Each of the two toothed belts in a wafer robot's arm is tensioned by a roller pressing on its back, and this piece is the roller's fixed axle. It must let a fitter change the belt's path by at least 1.5 mm each way from above and then lock it. The belt bends by about 35° at the roller.

The roller runs on two stacked ball bearings, 17 × 26 × 5 mm each. The axle stands on the link's milled floor, which has a countersunk M5 hole from below; there are at least 18.5 mm up to the cover. The belt's middle runs 9.2 mm above the floor and pulls with up to 890 N, which puts 540 N on the roller. The need is 600 a year.

A fixed axle with its thread off centre does both jobs without a slide. The M5 thread lies 3 mm from the axis, so turning the stud about its screw moves the roller 3 mm either way. At a 35° bend that changes the path by 3 × 2 × sin 17.5° = 1.8 mm.

It is turned from 303 bar. A collar 19.5 mm across and 1.5 mm high lifts the bearings off the floor and touches only their inner rings. The shank is 17 mm for the bearings, and the whole is 16 mm high. A slot 3 mm wide and 2.5 mm deep in the top takes a screwdriver.

The belt tries to turn the stud with 540 × 3 = 1.6 N m. The M5 at about 5 kN, with a friction coefficient of 0.15 at 6.5 mm, holds 4.9 N m.

The model, in FreeCAD:

```python
"""Tensioner stud. Its thread lies off centre: a driver in the slot swings the idler into the belt, and the screw from below locks it."""

import FreeCAD as App
import Part
from FreeCAD import Vector

PILOT_PLAY = 0.03  # off each spigot
EDGE = 0.5  # lead-in chamfer
IDLER_THROW = 3
IDLER_BEARING = (17, 26, 5)
STUD_COLLAR, STUD_H, STUD_SLOT, STUD_SLOT_X = (19.5, 1.5), 16, (3, 2.5), -2.5

collar_r = STUD_COLLAR[0] / 2
spigot_r = (IDLER_BEARING[0] - PILOT_PLAY) / 2

STUD_SECTION = [
    (0, 0),
    (collar_r, 0),
    (collar_r, STUD_COLLAR[1]),
    (spigot_r, STUD_COLLAR[1]),
    (spigot_r, STUD_H - EDGE),
    (spigot_r - EDGE, STUD_H),
    (0, STUD_H),
    (0, 0),
]

profile = Part.Face(Part.makePolygon([Vector(r, 0, z) for r, z in STUD_SECTION]))
stud = profile.revolve(Vector(0, 0, 0), Vector(0, 0, 1), 360)

slot = Part.makeBox(
    STUD_SLOT[0], IDLER_BEARING[0], STUD_SLOT[1],
    Vector(STUD_SLOT_X - STUD_SLOT[0] / 2, -IDLER_BEARING[0] / 2, STUD_H - STUD_SLOT[1]),
)
hole = Part.makeCylinder(5 / 2, STUD_H, Vector(IDLER_THROW, 0, 0))

result = stud.cut(slot).cut(hole)
Part.show(result)
```
